- Outer half of a drone arm's folding joint; 1,800 a year.
- Datum: arm axis abreast of the pivot; x outward, z up.
- Pivot: vertical 6 mm pin at x = 0, y = -32, between lugs 37 mm apart. Two bushes, 8 mm outside, with flanges 12 mm wide and 1 mm thick.
- Outer arm tube: 40 mm, starts at x = 16, glued into this part. An M3 x 5 screw, tapped into this part, enters a 3.2 mm hole in the tube's -y side at x = 42.
- The other half's cradle holds the tube on the side y > 0.25, 48 mm outside, up to x = 68.
- A hand-turned lock sleeve surrounds both: cone from 48 mm at x = 52 to 45.8 at x = 68, M45 x 2 thread from x = 84 to 98, lip at x = 104.
- Folds 112° toward -y, by hand.
- Load: 150 N upward at x = 450.
- Cables pass through the middle with slack. Outdoors.

The part is a ring at its outer end and half a shell further in, because the cradle needs the other half. I start from an extruded 6061 profile with the ring and the knuckle's block in it, turn the bore, cone and thread in one set-up, and then mill away the open side.

The shell stops 0.25 mm short of the middle, so the sleeve's cone squeezes both halves onto the tube before they can touch. The full ring starts at x = 72, 4 mm beyond the cradle. At the start of the thread the bending is 150 N x 372 mm = 56 N m. On a 42.5 mm root over a 40.1 mm bore that is 36 MPa, even without the tube inside. The thread ends at x = 99, 5 mm short of the sleeve's lip, so the cone always grips first.

The knuckle is 34.8 mm high. With two 1 mm flanges it leaves 0.2 mm of play between the lugs. The mouth behind it is cut open for the cables.

The model, in FreeCAD:

```python
"""Moving hinge."""

import FreeCAD as App
import Part
from FreeCAD import Vector
from math import cos, radians, sin

SLIP = 0.1  # a tube's play in its socket


def polar(r, angle, z=0):
    return Vector(r * cos(radians(angle)), r * sin(radians(angle)), z)


PIVOT_Y = -32
TUBE_D = 40
CRADLE_TO = 68
HINGE_TO = 99
MOUTH, LIP = 14, 2
HINGE_D = 50
HINGE_BORE = 38
SHELL_D = 48
LUG_Z = 25
LUG_R = 8
PIVOT_BUSH_D = 8
KNUCKLE_H, KNUCKLE_TO = 34.8, 32
SCARF = 0.25  # each half shell stops this short of the middle
SLEEVE_FROM = 52
CONE_TIP_D = 45.8  # the sleeve's cone wedges the cradle onto the tube
LOCK_THREAD_D = 45
SHELL_TO, SHELL_FILLET = 72, 3  # where the half shell joins the threaded ring
TUBE_PIN_X = 42


def rod(at, along, d, length):
    return Part.makeCylinder(d / 2, length, at, along)


def turned(profile):
    """A round piece from its (x, radius) corners."""
    points = [Vector(x, r, 0) for x, r in profile]
    face = Part.Face(Part.makePolygon(points + points[:1]))
    return face.revolve(Vector(0, 0, 0), Vector(1, 0, 0), 360)


LUG_TIP = PIVOT_Y - LUG_R - 1


def moving_section():
    """The extruded profile: a ring with the knuckle's block."""
    start, length = -LUG_R - 1, HINGE_TO + LUG_R + 1
    at, along = Vector(start, 0, 0), Vector(1, 0, 0)
    block = Part.makeBox(length, -LUG_TIP, KNUCKLE_H, Vector(start, LUG_TIP, -KNUCKLE_H / 2))
    section = block.fuse(rod(at, along, HINGE_D, length))
    return section.cut(rod(at, along, HINGE_BORE, length)).removeSplitter()


def on_lug(angle):
    return Vector(0, PIVOT_Y, 0) + polar(LUG_R, angle)


def room(x, y):
    box = Part.makeBox(100, 40, 60, Vector(x - 100, y, -30))
    return box.makeFillet(SHELL_FILLET, [e for e in box.Edges if abs(e.Length - 60) < 1e-6])


KNUCKLE_EDGE = [on_lug(90), on_lug(180), on_lug(296), Vector(KNUCKLE_TO, -HINGE_D / 2 - 0.5, 0)]
MOVING_OUTSIDE = [(HINGE_TO, LOCK_THREAD_D / 2 - 1.3), (HINGE_TO - 1.3, LOCK_THREAD_D / 2), (CRADLE_TO, LOCK_THREAD_D / 2), (CRADLE_TO, CONE_TIP_D / 2),
                  (SLEEVE_FROM, SHELL_D / 2), (KNUCKLE_TO, SHELL_D / 2), (KNUCKLE_TO, 47)]
MOVING_INSIDE = [(HINGE_TO, TUBE_D / 2 + 0.35), (HINGE_TO - 0.3, (TUBE_D + SLIP) / 2), (MOUTH + LIP, (TUBE_D + SLIP) / 2), (MOUTH + LIP, HINGE_BORE / 2 - 0.5)]

hinge = moving_section()
hinge = hinge.common(turned(MOVING_OUTSIDE + [(-20, 47), (-20, 10)] + MOVING_INSIDE[::-1]))

# Room for the cradle, and the mouth
hinge = hinge.cut(room(SHELL_TO, -SCARF))
hinge = hinge.cut(room(MOUTH, PIVOT_Y + LUG_R)).removeSplitter()

arc = Part.Arc(*KNUCKLE_EDGE[:3]).toShape()
outline = Part.makePolygon(KNUCKLE_EDGE[2:] + [
    Vector(KNUCKLE_TO, -50, 0),
    Vector(-20, -50, 0),
    Vector(-20, PIVOT_Y + LUG_R, 0),
    KNUCKLE_EDGE[0],
])
around = Part.Face(Part.Wire([arc] + outline.Edges))
around.translate(Vector(0, 0, -30))
hinge = hinge.cut(around.extrude(Vector(0, 0, 60)))

hinge = hinge.cut(rod(Vector(0, PIVOT_Y, -LUG_Z), Vector(0, 0, 1), PIVOT_BUSH_D, 2 * LUG_Z))
hinge = hinge.cut(rod(Vector(TUBE_PIN_X, -SHELL_D / 2, 0), Vector(0, 1, 0), 3, 5))

result = hinge.removeSplitter()
Part.show(result)
```
